In the wrist of a drink serving robot arm, this fixed piece ties a cup-shaped flexspline to the forearm's left prong and carries the wrist's left bearing. Outward from the wrist's middle plane, the 45 x 55 x 6 bearing lies from 21 to 27; the prong from 28 to 33, bored 47, with eight M2.5 on a 52.5 circle and a 3 mm clocking pin on that circle; the flexspline, 35.6 across, needs a 38 mm room and ends at 35 in a boss with an 11 mm hole and six M4 holes on a 17 circle; a 5 x 11 x 5 input bearing from 33 to 38 must centre that boss; and a pulley turns from 39 outward, with a 7 mm hub that reaches in to the bearing at 38. The peak torque is 23 Nm and the radial load 0.4 kN, in grease, and 60 are needed a year.

Four diameters must share one axis within 18 mm of length, which makes this a turned part. The journal has only 3.5 mm of wall round the 38 mm room, and the flexspline's M4 threads get only 3.5 mm of depth. I use stainless 303: it is stiffer than aluminium in the thin wall and holds better in short threads.

The journal is 44.98 for a bonded inner ring, and the pilot 46.98 in the prong's bore. The 58 mm flange is 3 thick and bears on the prong's outer face. The input bearing's outer ring sits 3 mm deep in an 11.02 seat and stands 2 mm out of it, into the flexspline's boss, so one ring centres both.

At peak torque each M4 carries 23 / 0.0085 / 6 = 0.45 kN and each M2.5 about 0.11 kN. The end face stops at 38.5, half a millimetre short of the pulley's flange, and its 9.52 hole clears the pulley's hub by 1.26 mm all round.

The model, in CadQuery:

```python
"""J5 stub."""

import cadquery as cq

FLEX_L = 23.5
FLEX_PCD = 17
FLEX_ROOM = 38
D_START = 38
SLIP = 0.02  # comes off a journal that slides into its bearing; also the gap for retaining compound
J5_BEARING = (45, 55, 6)
INPUT_BEARING = (5, 11, 5)
LEAD_IN = 0.5
FORE_SEAT = 33
FORK_IN = 28
WRIST_HALF = 27
SPLINE_SEAT = 11.5
# the stub's flange, its screws and its pilot
FORK_CAP_FLANGE = 58
FORK_CAP_FLANGE_T = 3
FORK_CAP_PCD = 52.5
FORK_CAP_COUNT = 8
FORK_CAP_SCREW = 2.5
FORK_CAP_BODY = 47
FORK_CAP_END = 38.5
CLEAR = {2.5: 2.9, 3: 3.4, 4: 4.5, 5: 5.5, 6: 6.6, 8: 9}


def turned(profile):
    """Revolves a profile of (diameter, z) about z."""
    points = [(d / 2, z) for d, z in profile]
    return cq.Workplane("XZ").polyline(points).close().revolve(360, (0, 0, 0), (0, 1, 0))


FLEX_SEAT = SPLINE_SEAT + FLEX_L


def fork_cap_outside():
    """From the outer face to the pilot's end."""
    c, pilot, top = 0.3, FORK_CAP_BODY - SLIP, FORE_SEAT + FORK_CAP_FLANGE_T
    return [(pilot - 1, FORK_CAP_END), (pilot, FORK_CAP_END - LEAD_IN), (pilot, top), (FORK_CAP_FLANGE - 2 * c, top), (FORK_CAP_FLANGE, top - c),
            (FORK_CAP_FLANGE, FORE_SEAT), (pilot, FORE_SEAT), (pilot, FORK_IN + c), (pilot - 2 * c, FORK_IN)]


def j5_stub_profile():
    """Holds the flexspline inside and the left wrist bearing outside; the input bearing's outer ring centres the flexspline."""
    journal, tip, seat, lip = J5_BEARING[0] - SLIP, WRIST_HALF - J5_BEARING[2], INPUT_BEARING[1] + SLIP, FORK_CAP_BODY - SLIP - 0.6
    inside = [(FLEX_ROOM + 1, tip), (FLEX_ROOM, tip + LEAD_IN), (FLEX_ROOM, FLEX_SEAT), (seat + 0.6, FLEX_SEAT), (seat, FLEX_SEAT + 0.3), (seat, D_START), (seat - 1.5, D_START), (seat - 1.5, FORK_CAP_END)]
    return [*inside, *fork_cap_outside(), (lip, WRIST_HALF), (journal, WRIST_HALF), (journal, tip + LEAD_IN), (journal - 1, tip)]


result = (
    turned(j5_stub_profile())
    # screw holes
    .faces(">Z").workplane(origin=(0, 0, FORK_CAP_END))
    .polarArray(FORK_CAP_PCD / 2, 180 / FORK_CAP_COUNT, 360, FORK_CAP_COUNT)
    .hole(CLEAR[FORK_CAP_SCREW])
    # dowel
    .faces(">Z").workplane(origin=(0, 0, FORK_CAP_END))
    .pushPoints([(FORK_CAP_PCD / 2, 0)])
    .hole(3)
    # flexspline screws
    .faces(">Z").workplane(origin=(0, 0, FORK_CAP_END))
    .polarArray(FLEX_PCD / 2, 30, 360, 6)
    .hole(4)
)
```
